A round supply cable, 7.6 mm over its jacket, enters a cast drive housing from underneath. A tug on it must not reach the soldered cores. Design the piece that grips the jacket and covers the opening.

The housing's flat underside is datum, and the bench is 12 mm below it. The cable's axis runs 6 mm below datum. A cast jaw, 3 mm long and 6.6 mm wide, stands 3.2 mm down over the cable. From the jaw's centre, going inward along the cable, two M3 tapped bosses lie at 7 mm, 9.8 mm to either side. The opening for the cores runs from 5.4 to 22.4 mm and is 9.8 mm wide. The cores have to turn up through it without touching a sharp edge.

Indoor air, electrical equipment, up to 65 °C. 2,000 a year, fitted with a screwdriver.

One moulding can grip and cover at once: a small tub, 26 x 13 mm and 11.5 mm deep, that stays 0.5 mm off the bench. Its entrance wall is 4 mm thick and holds a round saddle of 7.2 mm diameter, a little under the jacket's size. With the screws tight, saddle and jaw are 6.4 mm apart, so the 7.6 mm jacket is squeezed by 1.2 mm.

Behind the saddle the tub is hollow, with 1.6 mm walls. It encloses the opening and gives the cores room to turn upward. Two ears, 2.5 mm thick with 3.4 mm holes, take the M3 screws close to the grip, where the force is needed.

Saddle and hollow are both open toward the housing and all walls have draft, so a plain two-part mould without slides makes it. Glass-filled nylon, PA6-GF30, keeps the ears stiff under the steady squeeze.

CAD program (FreeCAD, mm):

```python
"""Cable clamp, as fitted: z is up from the bench, and the housing's underside is at z = 12.
x runs inward along the cable from the clamp's outer end, and the jaw's centre is at x = 2."""

import math

import FreeCAD as App
import Part
from FreeCAD import Vector

SUMP_Z = 0.5
DRAFT = 1
FLOOR_Z = 12
CABLE_D, CABLE_Z = 7.6, 6
CLAMP_L, CLAMP_W, CLAMP_WALL, CLAMP_GRIP, SADDLE_D = 26, 13, 1.6, 4, CABLE_D - 0.4
EAR_X = 9
EAR_Y = 9.8
EAR_D = 6.6
EAR_T = 2.5


def line(a, b):
    return Part.LineSegment(a, b).toShape()


def arc(a, b, c):
    return Part.Arc(a, b, c).toShape()


def rounded_rectangle(x1, x2, y, r, z):
    """A rounded rectangle from x1 to x2 and from -y to y, at height z."""
    k = r * (1 - math.sqrt(0.5))
    return Part.Wire([
        line(Vector(x1 + r, -y, z), Vector(x2 - r, -y, z)),
        arc(Vector(x2 - r, -y, z), Vector(x2 - k, -y + k, z), Vector(x2, -y + r, z)),
        line(Vector(x2, -y + r, z), Vector(x2, y - r, z)),
        arc(Vector(x2, y - r, z), Vector(x2 - k, y - k, z), Vector(x2 - r, y, z)),
        line(Vector(x2 - r, y, z), Vector(x1 + r, y, z)),
        arc(Vector(x1 + r, y, z), Vector(x1 + k, y - k, z), Vector(x1, y - r, z)),
        line(Vector(x1, y - r, z), Vector(x1, -y + r, z)),
        arc(Vector(x1, -y + r, z), Vector(x1 + k, -y + k, z), Vector(x1 + r, -y, z)),
    ])


def drafted(plan, start, end):
    """A plan drawn from one height to another, narrowing as it goes."""
    inset = abs(end - start) * math.tan(math.radians(DRAFT))
    return Part.makeLoft([plan(start, 0), plan(end, inset)], True, True)


def clamp_room():
    """The inside of the cable clamp, and its saddle."""
    def plan(z, inset):
        return rounded_rectangle(CLAMP_GRIP + inset, CLAMP_L - CLAMP_WALL - inset,
                                 CLAMP_W / 2 - CLAMP_WALL - inset, 1 - inset, z)

    room = drafted(plan, FLOOR_Z, SUMP_Z + CLAMP_WALL)

    # the saddle is round below the cable's axis and widens above it
    x = -1.5 * CLAMP_GRIP
    r = SADDLE_D / 2
    top = r + (FLOOR_Z - CABLE_Z) * math.tan(math.radians(DRAFT))
    left, right = Vector(x, -r, CABLE_Z), Vector(x, r, CABLE_Z)
    top_left, top_right = Vector(x, -top, FLOOR_Z), Vector(x, top, FLOOR_Z)
    slot = Part.Wire([
        arc(left, Vector(x, 0, CABLE_Z - r), right),
        line(right, top_right),
        line(top_right, top_left),
        line(top_left, left),
    ])
    saddle = Part.Face(slot).extrude(Vector(3 * CLAMP_GRIP, 0, 0))
    return room.fuse(saddle).removeSplitter()


def cup(z, inset):
    return rounded_rectangle(inset, CLAMP_L - inset, CLAMP_W / 2 - inset, 2 - inset, z)


def ears(z, inset):
    r = EAR_D / 2 - inset
    x1, x2 = EAR_X - r, EAR_X + r
    return Part.Wire([
        line(Vector(x2, -EAR_Y, z), Vector(x2, EAR_Y, z)),
        arc(Vector(x2, EAR_Y, z), Vector(EAR_X, EAR_Y + r, z), Vector(x1, EAR_Y, z)),
        line(Vector(x1, EAR_Y, z), Vector(x1, -EAR_Y, z)),
        arc(Vector(x1, -EAR_Y, z), Vector(EAR_X, -EAR_Y - r, z), Vector(x2, -EAR_Y, z)),
    ])


clamp = drafted(cup, FLOOR_Z, SUMP_Z)
clamp = clamp.fuse(drafted(ears, FLOOR_Z, FLOOR_Z - EAR_T)).removeSplitter()
clamp = clamp.cut(clamp_room())
for y in (-EAR_Y, EAR_Y):
    clamp = clamp.cut(Part.makeCylinder(3.4 / 2, FLOOR_Z + 2, Vector(EAR_X, y, -1)))

result = clamp.removeSplitter()
Part.show(result)
```
